Please draw the lid for the end face of a positioning stage. It keeps dust out of two spring wells and hides a factory setting that users should leave alone. It carries no load and need not seal.

The lid lies in a recess of 96 x 32 mm, 3.5 mm deep, with 5.5 mm corner radii. From the recess's centre, M3 threads are at 42 mm on either side along its length. The openings to be covered are a 28 mm bore in the middle and two 24 mm wells centred 24 mm to each side. Moving parts come to 0.5 mm below the recess's floor. Nothing may stand above the end face, button heads of 1.65 mm included. Clean-room air, wiped with isopropanol; 200 a year.

A flat plate is enough, since nothing loads it and the moving parts stay below the floor. It is laser-cut from 5052-H32 sheet, which needs no tool at 200 a year, then deburred and nickel plated so that it can be wiped and does not shed oxide.

The plate is 94 x 30 mm with 4.5 mm corners, which leaves 1 mm of play all round. It still overlaps the 28 mm bore by 1 mm on each side. At 1.5 mm thick, plate and button heads come to 3.15 mm, so the heads end 0.35 mm below the end face. The two 3.4 mm holes clear the M3 screws.

The model, in FreeCAD:

```python
"""Top cover."""

import FreeCAD as App
import Part
from FreeCAD import Vector

COVER_T, COVER_PLAY, M3_CLEAR = 1.5, 1, 3.4
POCKET_R = 5.5
TOP_RECESS_L = 96
TOP_RECESS_W = 32
TOP_SCREWS = (-42, 42)

length = TOP_RECESS_L - 2 * COVER_PLAY
width = TOP_RECESS_W - 2 * COVER_PLAY

cover = Part.makeBox(length, width, COVER_T, Vector(-length / 2, -width / 2, 0))
corners = [e for e in cover.Edges if e.BoundBox.ZLength > COVER_T / 2]
cover = cover.makeFillet(POCKET_R - COVER_PLAY, corners)

for x in TOP_SCREWS:
    cover = cover.cut(Part.makeCylinder(M3_CLEAR / 2, COVER_T + 2, Vector(x, 0, -1)))

result = cover
Part.show(result)
```
